Upper frame member of a robot's column, with a mast rising through it. Datum: column axis; (x, y), y forward; azimuths clockwise from above.
- Mast collar: diameter 204.
- Posts below: M6 at (±48, 134 ± 11) and radius 116, 120°/240°, ±11 across; 4 mm dowels at (±54, 134 ± 16).
- Flap bushes, diameter 14: radius 195, 60°/180°/300°, in line with a plate 655 below; M8 x 1 sensors 62 either side.
- Lift brake: pilot 32 at (0, 140), three M3 on 48.
- Mullions, M5: radius 211.7, 90°/150°/210°/270°.
- Handle, 300 N: M5 at radius 197, ±104°, ±9 across.
- M4: radius 207, 68°/292°; radius 122, 60°/180°/300°; (-79, 81).
- M8 x 1: (79, 81); radius 210, 120°/240°.
- Circuit board: M3, 86 x 40, radius 155, 120°.
- Looms, 26 mm: (±78, 150).
- Shell inside radius 222; a switch reaches back to y = 178.
- 400 yearly.

Everything here bolts to one level, so a flat plate does the job. I take 6 mm aluminium, laser cut: thick enough for six turns of the M8 x 1 sensor threads, which also set the sensors' gaps.

The outside radius of 219 leaves 3 mm to the shell. The middle opening is 208 mm, 2 mm clear of the collar all round. Between it and the brake's pilot hole 20 mm of metal remains. At the front the disc is cut straight at y = 174, which clears the switch.

Laser-cut holes are good enough for the screws, except the M3 and M4 threads: their tapping holes, 2.5 and 3.3 mm, are too narrow to laser cleanly through 6 mm, so they are drilled. The bush seats and dowel holes are reamed, in the jig that also locates the plate below, because the flaps turn between the two. The bush seats have a lead-in on the underside, where the bushes are pressed in.

The part in FreeCAD (millimetres):

```python
"""Top ring."""

import math
import FreeCAD as App
import Part
from FreeCAD import Vector

WALL = 3  # all formed and rolled covers
COLUMN_R = 225
SHOULDER_HOLE = 208
BAYS, SIDES = (60, 180, 300), (120, 240)  # azimuths of the lamp flaps and of the rear posts
HANDLE_AT = 104
HANDLE_PITCH = 18
SHELL_LUGS_AT, SHELL_LUG_R = (68, 292), 207  # the front shell's; the rear one hangs on the handle's screws
SHOULDER_POST_R = 122
LOOM_HOLE = 26
BOARD_EDGE = 5
SENSOR_AT, SENSOR_R, SENSOR_SIZE = 120, 155, (96, 50)  # on the top ring
PLATE_R = 219
PLATE_T = 6
TOP_RING_FRONT = 174
LOOM_WAY = (78, 150)
POST_PORTS = 22
POST_X, POST_Y, REAR_POST_R = 48, 134, 116
DOWEL_D = 4
DOWEL_PRESS = 0.02
POST_DOWEL = (6, 16)
MULLIONS_AT = (90, 150, 210, 270)
MULLION_R = 211.7
SCREW_Y = 140
SEAT_PILOT = 32
BRAKE_PCD = 48
END_X = 79
END_Y = 81
FLAP_R = 195
BUSH_D = 14
TARGET_R = 62
MAGNET_R = 210
INNER_R = COLUMN_R - WALL
CLEAR = {3: 3.4, 4: 4.5, 5: 5.5, 6: 6.6, 8: 9}  # ISO 273, medium


def sin(angle):
    return math.sin(math.radians(angle))


def cos(angle):
    return math.cos(math.radians(angle))


def spot(azimuth, radius, across=0):
    return (radius * sin(azimuth) + across * cos(azimuth), radius * cos(azimuth) - across * sin(azimuth))


def grid(width, length, middle=(0, 0)):
    return [(middle[0] + i * width / 2, middle[1] + j * length / 2) for i in (1, -1) for j in (1, -1)]


def pair(x, y):
    return [(x, y), (-x, y)]


def circle(diameter, count, start=0, middle=(0, 0)):
    return [(middle[0] + x, middle[1] + y) for x, y in (spot(start + k * 360 / count, diameter / 2) for k in range(count))]


def holes(part, diameter, spots):
    """The part with holes through along z at spots (x, y)."""
    return part.cut([Part.makeCylinder(diameter / 2, PLATE_T + 2, Vector(x, y, -1)) for x, y in spots])


def lead_ins(part, diameter, spots, size=0.5):
    """The part with the holes at spots (x, y) chamfered at its underside."""
    return part.cut([Part.makeCone(diameter / 2 + size, diameter / 2 - size, 2 * size, Vector(x, y, 0)) for x, y in spots])


def board_holes(size, middle=(0, 0)):
    return grid(size[0] - 2 * BOARD_EDGE, size[1] - 2 * BOARD_EDGE, middle)


SENSOR_POSTS = [spot(SENSOR_AT, y, x) for x, y in board_holes(SENSOR_SIZE, (0, SENSOR_R))]
POST_BOLTS = grid(2 * POST_X, POST_PORTS, (0, POST_Y)) + [spot(a, REAR_POST_R, x) for a in SIDES for x, _ in pair(POST_PORTS / 2, 0)]
POST_DOWELS = grid(2 * (POST_X + POST_DOWEL[0]), 2 * POST_DOWEL[1], (0, POST_Y))
REEDS = [spot(a, MAGNET_R) for a in SIDES]
MULLIONS = [spot(a, MULLION_R) for a in MULLIONS_AT]
FLAP_AXES = [spot(a, FLAP_R) for a in BAYS]
FLAP_SWITCHES = [spot(a, FLAP_R, x) for a in BAYS for x, _ in pair(TARGET_R, 0)]
BRAKE_BOLTS = circle(BRAKE_PCD, 3, 180, (0, SCREW_Y))
HANDLE_BLOCK_R = INNER_R - 25
HANDLE_BLOCK_BOLTS = [spot(a, HANDLE_BLOCK_R, x) for a in (HANDLE_AT, -HANDLE_AT) for x, _ in pair(HANDLE_PITCH / 2, 0)]
SHELL_LUG_BOLTS = [spot(a, SHELL_LUG_R) for a in SHELL_LUGS_AT]
SHOULDER_POSTS = [spot(a, SHOULDER_POST_R) for a in BAYS]
UPPER_THREADS = {8: [(END_X, END_Y), *FLAP_SWITCHES, *REEDS], 5: HANDLE_BLOCK_BOLTS, 4: [(-END_X, END_Y), *SHELL_LUG_BOLTS, *SHOULDER_POSTS], 3: BRAKE_BOLTS + SENSOR_POSTS}


def ring_plate(threads, dowels):
    ring = Part.makeCylinder(PLATE_R, PLATE_T)
    ring = holes(ring, BUSH_D, FLAP_AXES)
    ring = holes(ring, CLEAR[6], POST_BOLTS)
    ring = holes(ring, DOWEL_D - DOWEL_PRESS, dowels)
    ring = holes(ring, CLEAR[5], MULLIONS)
    ring = holes(ring, LOOM_HOLE, pair(*LOOM_WAY))
    for size, spots in threads.items():
        ring = holes(ring, size, spots)
    return ring


ring = ring_plate(UPPER_THREADS, POST_DOWELS)
ring = lead_ins(ring, BUSH_D, FLAP_AXES)
ring = ring.cut(Part.makeBox(2 * PLATE_R, PLATE_R, PLATE_T + 2, Vector(-PLATE_R, TOP_RING_FRONT, -1)))
ring = holes(ring, SHOULDER_HOLE, [(0, 0)])
ring = holes(ring, SEAT_PILOT, [(0, SCREW_Y)])

result = ring
Part.show(result)
```
